- Job: steady a capacitor beside a drone's battery plug, so that its soldered legs don't carry its shaking.
- Capacitor: an electrolytic can 8 mm across and 16 mm long, 1.4 g, lying lengthwise with its legs forward. Its closed end is scored as a pressure vent, and needs 2 mm free to open. At 8 g it pulls with 0.11 N.
- Datum: the axis of one M2.5 plug screw, and the underside of the 6 mm washer on it. The can's axis is 2.0 mm outboard and 2.2 mm below. Its closed end is 5.6 mm ahead.
- The holder is clamped between that washer and the plug's nut, 5 mm across flats. A brass sleeve on the screw, 3.5 mm across and 1.5 mm long, takes the nut's force.
- The can is pushed in by hand, with no glue.
- Number: 1,000 a year.

A can held without glue calls for something elastic, so this is TPU, injection moulded: a cup on a tab.

The cup's bore is 7.6 mm, 0.4 mm under the can, so it stretches 5% and grips. It grips over 8 mm, half the can's length. The front half stays free for the legs. The side wall is 1.4 mm and the floor 1.2 mm.

A plain floor would shut the can's vent: it would lie against the closed end, where 2 mm must be free. A blind cup would also trap air as the can is pushed in. So the can rests on a ledge at the floor, 2 mm high and 6 mm across inside, and the cup is 10 mm deep to keep its grip. A 2 mm hole through the floor, 1.5 mm below the can's axis and so clear of the ledge and the tab, lets air and gas out.

The cup can't grow backward, because the plug's flange is 0.8 mm behind it. So the can has to sit 2 mm forward of the brief's place, with its closed end 7.6 mm ahead of the screw. This is asked of the drone's designer: the gap from the can to the control board's edge shrinks from 3.1 to 1.1 mm, and the legs are cut 2 mm shorter.

The tab reaches back from the cup's floor to the screw. It is 5.6 mm wide, with a 3.6 mm hole for the sleeve. At 1.7 mm it is 0.2 mm thicker than the sleeve is long. The nut squeezes it by that much, then stops on brass, so the plug's screw doesn't work loose as the plastic creeps. With 0.11 N to carry, the tab needs no rib.

The part in OpenSCAD (millimetres):

```openscad
/*
Capacitor holder. The origin is the middle of the cup's floor: x outboard, y forward, z up.
The can's closed end rests on the ledge, at y = 2.
The brief's datum, the screw's axis at the washer's underside, is at (-2, -5.6, 2.2).
CAP_AT (the cup's floor) and the plate's and plug's places are measured on the whole drone.
*/

$fn = 96;
eps = 0.01;

PLATE_TOP = 33;
PLATE_T = 3.5;
PLATE_Z = PLATE_TOP - PLATE_T;
PLUG_Y = -51.2;
PLUG_SCREW_X = 10.5;
PLUG_FLANGE = 3;
HOLDER_TAB = 1.7;
TAB_SPACER_D = 3.5;
PLUG_WASHER_T = 0.5;
PLUG_WASHER_Z = PLATE_Z - PLUG_FLANGE - PLUG_WASHER_T;
TAB_Z = PLUG_WASHER_Z - HOLDER_TAB;
CAP_D = 8;
CAP_AT = [12.5, -45.6, 23.8];
CUP_WALL = 1.2;
CUP_DEPTH = 10;
GRIP = 0.4;
LEDGE_H = 2;  // keeps the can's vent free to open
LEDGE_BORE = 6;
AIR_HOLE = 2;
AIR_HOLE_Z = -1.5;  // under the tab
TAB_W = 5.6;

// The middle of the tab's underside, from the cup's floor.
holder_tab = [PLUG_SCREW_X, PLUG_Y, TAB_Z] - CAP_AT;

// A cylinder along y, from y0 to y1.
module rod(d, y0, y1) {
    translate([0, y0, 0])
        rotate([-90, 0, 0])
            cylinder(d = d, h = y1 - y0);
}

module cup() {
    difference() {
        rod(CAP_D + 2 * CUP_WALL, -CUP_WALL, CUP_DEPTH);
        rod(CAP_D - GRIP, LEDGE_H, CUP_DEPTH + eps);
        rod(LEDGE_BORE, 0, LEDGE_H + eps);
        // lets air and gas out through the floor
        translate([0, 0, AIR_HOLE_Z])
            rod(AIR_HOLE, -1.5 * CUP_WALL, 1.5 * CUP_WALL);
    }
}

module tab() {
    translate(holder_tab)
        linear_extrude(HOLDER_TAB)
            difference() {
                union() {
                    circle(d = TAB_W);
                    translate([-TAB_W / 2, 0])
                        square([TAB_W, -holder_tab[1] - 1]);
                }
                circle(d = TAB_SPACER_D + 0.1);
            }
}

union() {
    cup();
    tab();
}
```
